At the right foot of a drone's inverted V-tail, one part joins the tail panel to a metal spigot on the end of a boom. The datum is the spigot's shoulder on the boom's axis, aft positive: the boom is 25 mm across, and the spigot 18 mm across and 30 long, with a 3 mm locking pin from below, 10 mm aft. The panel rises inboard at 35°; its 1 mm skins end 18 mm inboard along the slope, where the chord runs from 6 to 143 mm aft with a symmetric NACA section inside the skins, 13% thick. A 6 mm spar tube ends 17 mm inboard and 20 mm aft, and must be free to slide as the skins warm. Per 100 mm inboard, the leading edge runs 21 mm farther aft, the trailing edge 11 mm and the spar 20 mm. Servo leads pass from the spigot into the panel; the air load is 26 N, about 87 mm aft, and the tail surface should continue up to 120 mm outboard. Build 80 a year.

Three shapes meet here at an angle: a round boom, a sloping aerofoil and a tip. Sintered nylon makes them as one piece without a tool.

The spigot's bore is 18.3 mm across and 31 mm deep, with solid material round it. The bond covers about 1,700 mm², ample for 26 N x 87 mm = 2.3 N m, and the pin's hole fixes the 35° angle. A tapered fairing, 141 mm long, continues the boom's line to the trailing edge.

Inboard, a plug reaches 16 mm into the skins, giving them a bonding surface while the outside stays flush. The spar's bore runs 2 mm past the tube's end, so the tube can slide. But sintering can leave a bore 0.2 mm small, more than a play of 0.1 mm on the spigot or 0.15 mm on the tube, and a reamer's lead would leave the blind ends tight. Both bores are therefore 0.2 mm wider, at 18.3 and 6.35 mm, and keep that play even at their smallest; adhesive fills the gap round the spigot, whose shoulder squares it. The pin's hole must stay close, as it fixes the angle, so it is reamed through to 3.05 mm before the part is bonded. A stub 94 mm long adds tail area outboard. It is hollow with a wall of about 1.1 mm. A 48 x 10 mm slot in the plug passes the leads and lets powder out.

CAD program (build123d, mm):

```python
"""Right tail socket, with its panel laid flat: x = 0 is the V-tail's apex, outboard is -x, and y points aft. The spigot's shoulder lies at x = -531, y = 732."""

import math
from typing import NamedTuple
from build123d import *

RIB_GLUE = 0.18
TOP_GLUE = 0.18  # more under a panel's top skin, which locates on the plug's nose
SEAM = 0.18  # bond line between two skins
SHELL = 1.0
DOWEL_HOLE = 3.05  # reamed through after sintering
SKIN = 1.0
PLUG_L = 16
TUBE_FIT = 0.15
SINTER_LOSS = 0.2  # a sintered bore can come out this much small
TAIL_SLOPE, TAIL_THICK = 35, 0.13
TAIL_APEX, TAIL_BOOM, TAIL_STUB = (0, 848, 929), (531, 734, 873), (625, 780, 861)  # along the panel, leading, trailing edge
SOCKET_START = 513
TAIL_SPAR_AT = 0.097
TAIL_SPAR_D = 6
TAIL_SPAR_SPAN = (30, 514)
TAIL_POD = [(12.5, 0), (12.5, 36), (11.5, 70), (8.5, 108), (5, 131), (2, 141)]  # radius, length
BOOM_X = 435
BOOM_D = 25
BOOM_FRONT, BOOM_L = -486, 1210
BOOM_REAR = BOOM_FRONT + BOOM_L
COLLAR_OVER = 8
SPIGOT_SHANK = 30
SPIGOT_SHANK_D = 18
SPIGOT_DOWEL_Y = 18


def solve(rising, low, high):
    """Where a rising function passes zero."""
    for _ in range(30):
        middle = (low + high) / 2
        low, high = (low, middle) if rising(middle) > 0 else (middle, high)
    return middle


def through(points):
    return Edge.make_spline(points, parameters=list(range(len(points))))


def closed(first, second):
    """Two curves that run the same way, joined at their ends."""
    ends = [Edge.make_line(first @ k, second @ k) for k in (1, 0) if (first @ k - second @ k).length > 1e-6]
    return Wire([first, *ends[:1], second, *ends[1:]])


def footed(curve, foot):
    """A curve, closed by a drafted skirt that reaches `foot` along z."""
    a, b = curve @ 0, curve @ 1
    out = (b - a).normalized() * abs(foot) * 0.1
    return Wire([curve, *Wire.make_polygon([b, b + out + Vector(0, 0, foot), a - out + Vector(0, 0, foot), a], close=False).edges()])


def slab(x, y, z):
    """A box between pairs of limits."""
    return Solid.make_box(x[1] - x[0], y[1] - y[0], z[1] - z[0], Plane((x[0], y[0], z[0])))


def rod(start, end, d):
    start, end = Vector(start), Vector(end)
    return Solid.make_cylinder(d / 2, (end - start).length, Plane(start, z_dir=end - start))


UNDER = (Align.CENTER, Align.CENTER, Align.MAX)
FAR = (-1500, 1500)
FOIL_STEPS, NOSE_DRAFT = 18, 0.04  # the draft lets a skin leave its tool


class Foil(NamedTuple):
    """A NACA four-digit thickness, measured inside the skin, on a camber line that keeps the chord plane inside it."""
    thick: float
    camber: float = 0

    def point(self, chord, s, side, off):
        """The point at chord fraction s, `off` outside; y runs aft from the leading edge."""
        def inside(f):
            half = 5 * self.thick * chord * (0.2969 * math.sqrt(f) - 0.126 * f - 0.3516 * f ** 2 + 0.2843 * f ** 3 - 0.1036 * f ** 4)
            return Vector(0, f * chord, half * (1 + side * 2 * self.camber / self.thick * (1 - (1 - f) ** 4)) + 0.25 * f)

        way = (inside(s + 1e-7) - inside(s)).normalized()
        p = inside(s) + Vector(0, -way.Z, way.Y) * off + way * off * (s == 1)
        return Vector(0, p.Y, side * p.Z if s else 0)

    def points(self, chord, side, off, end=1.0, sink=0.0):
        fractions = [end * (k / FOIL_STEPS) ** 2 for k in range(FOIL_STEPS + 1)]
        return [self.point(chord, s, side, off - sink * (side > 0) * math.tanh(12 * s) ** 4) for s in fractions]

    def wire(self, lead, trail, off, end=1.0, sink=0.0):
        """The section in the YZ plane whose skin reaches from lead to trail."""
        shift = Vector(0, lead + SKIN, 0)
        return closed(*(through([p + shift for p in self.points(trail - lead - 2 * SKIN, side, off, end, sink)]) for side in (1, -1)))


class Panel(NamedTuple):
    """A straight-tapered panel along x between two rows (x, leading edge, trailing edge)."""
    first: tuple
    last: tuple
    foil: Foil

    def edges(self, x):
        f = (x - self.first[0]) / (self.last[0] - self.first[0])
        return [a + (b - a) * f for a, b in zip(self.first[1:], self.last[1:])]

    def point(self, x, s, side, off):
        lead, trail = self.edges(x)
        return self.foil.point(trail - lead - 2 * SKIN, s, side, off) + Vector(x, lead + SKIN, 0)

    def fraction(self, x, y):
        return solve(lambda s: self.point(x, s, 1, 0).Y - y, 0, 1)

    def height(self, x, y, side, off):
        return self.point(x, solve(lambda s: self.point(x, s, side, off).Y - y, 0, 1), side, off).Z

    def curve(self, x, side, off):
        lead, trail = self.edges(x)
        points = self.foil.points(trail - lead - 2 * SKIN, side, off)
        points[0] += Vector(0, -NOSE_DRAFT, side * SEAM / 2)
        return through([p + Vector(x, lead + SKIN, 0) for p in points])

    def wire(self, x, off, end=1.0):
        return Pos(x, 0, 0) * self.foil.wire(*self.edges(x), off, end)

    def body(self, x0, x1, off, end=1.0):
        return Solid.make_loft([self.wire(x, off, end) for x in (x0, x1)], ruled=True)

    def core(self, x0, x1, end=1.0):
        """What fits between the skins, with its bond lines."""
        return Solid.make_loft([Pos(x, 0, 0) * self.foil.wire(*self.edges(x), -RIB_GLUE, end, TOP_GLUE) for x in (x0, x1)], ruled=True)

    def skin(self, x0, x1, side):
        """One skin, down to its parting in the chord plane."""
        def section(x):
            inner, outer = (self.curve(x, side, off) for off in (0, SKIN))
            feet = [Vector(x, (c @ 1).Y, side * SEAM / 2) for c in (outer, inner)]
            rim = Wire.make_polygon([outer @ 1, *feet, inner @ 1], close=False).edges()
            return Wire([outer, *rim, inner, Edge.make_line(inner @ 0, outer @ 0)])

        return Solid.make_loft([section(x0), section(x1)], ruled=True)

    def plug(self, x0, x1, side, foot):
        """The outside of one skin as a solid, with a skirt past its parting."""
        return Solid.make_loft([footed(self.curve(x, side, SKIN), -side * foot) for x in (x0, x1)], ruled=True)


TAIL = Panel(TAIL_APEX, TAIL_BOOM, Foil(TAIL_THICK))
STUB = Panel(TAIL_BOOM, TAIL_STUB, TAIL.foil)
TAIL_BOOM_X = BOOM_X / math.cos(math.radians(TAIL_SLOPE))
TAIL_SPAR_ENDS = [Vector(x, TAIL.point(x, TAIL_SPAR_AT, 1, 0).Y, 0) for x in TAIL_SPAR_SPAN]
SOCKET_Y = BOOM_REAR + COLLAR_OVER
SLOPE = Rot(0, TAIL_SLOPE, 0)
TAIL_LOOM_AT = 0.36  # chord fraction of the servo lead's way


def tail_loom(x):
    return Vector(x, TAIL.point(x, TAIL_LOOM_AT, 1, 0).Y, 0)


def tail_spar_bore(extra=1.0):
    a, b = TAIL_SPAR_ENDS
    way = (b - a).normalized() * extra
    return rod(a - way, b + way, TAIL_SPAR_D + TUBE_FIT + SINTER_LOSS)


def make_left_tail_socket():
    """The foot of a tail panel: the boom's socket, its fairing, and the stub outboard of it."""
    knee, tip = TAIL_BOOM[0], TAIL_STUB[0]

    def fairing(rows, wall):
        (r0, y0), flank = rows[0], [(TAIL_BOOM_X + r - wall, SOCKET_Y + y) for r, y in rows[1:]]
        with BuildPart() as body:
            with BuildSketch():
                with BuildLine():
                    Spline(*flank, tangents=((0, 1), (-0.45, 1)))
                    Polyline(flank[-1], (TAIL_BOOM_X, flank[-1][1]), (TAIL_BOOM_X, SOCKET_Y + y0), (TAIL_BOOM_X + r0 - wall, SOCKET_Y + y0), flank[0])
                make_face()
            revolve(axis=Axis((TAIL_BOOM_X, 0, 0), (0, 1, 0)))
        return body.part

    lead, trail = STUB.edges(tip)
    rounded = [Pos(tip - back, 0, 0) * Foil(TAIL_THICK * thin).wire(lead + cut, trail - cut, SKIN) for back, thin, cut in ((2, 0.65, 1), (0, 0.15, 4))]
    inside = SKIN - SHELL - 0.1
    with BuildPart() as socket:
        add(Solid.make_loft([TAIL.wire(SOCKET_START, SKIN), TAIL.wire(knee, SKIN), STUB.wire(tip - 6, SKIN), *rounded], ruled=True))
        add(fairing(TAIL_POD, 0))
        add(TAIL.core(SOCKET_START - PLUG_L, SOCKET_START + 1, 0.8))
        room = Solid.make_loft([TAIL.wire(SOCKET_START + 3, inside, 0.88), TAIL.wire(knee, inside, 0.88), STUB.wire(tip - 8, inside, 0.88)], ruled=True)
        add(room - slab((0, TAIL_BOOM_X + BOOM_D), (0, SOCKET_Y + SPIGOT_SHANK + 4), FAR), mode=Mode.SUBTRACT)
        add(fairing([(TAIL_POD[0][0], SPIGOT_SHANK + 3), *TAIL_POD[1:-1]], 1.5), mode=Mode.SUBTRACT)
        with Locations(Location((TAIL_BOOM_X, SOCKET_Y, 0), (90, 0, 0))):
            CounterSinkHole((SPIGOT_SHANK_D + SINTER_LOSS) / 2 + 0.05, (SPIGOT_SHANK_D + SINTER_LOSS) / 2 + 0.6, SPIGOT_SHANK + 1, 90)
            Hole(5, SPIGOT_SHANK + 10)
        with Locations(Pos(TAIL_BOOM_X, BOOM_REAR + SPIGOT_DOWEL_Y, 0) * SLOPE.inverse()):  # a dowel clocks the spigot
            Cylinder(DOWEL_HOLE / 2, BOOM_D, align=UNDER, mode=Mode.SUBTRACT)
        add(tail_spar_bore(2), mode=Mode.SUBTRACT)  # the spar slides here
        with BuildSketch(Plane.YZ.offset(SOCKET_START - PLUG_L)):
            with Locations((tail_loom(SOCKET_START).Y + 6, 0)):
                SlotOverall(48, 10)
        extrude(amount=PLUG_L + 5, mode=Mode.SUBTRACT)
    return socket.part


left = make_left_tail_socket()

with BuildPart() as twin:
    add(left)
    mirror(about=Plane.YZ, mode=Mode.REPLACE)

result = twin.part
```
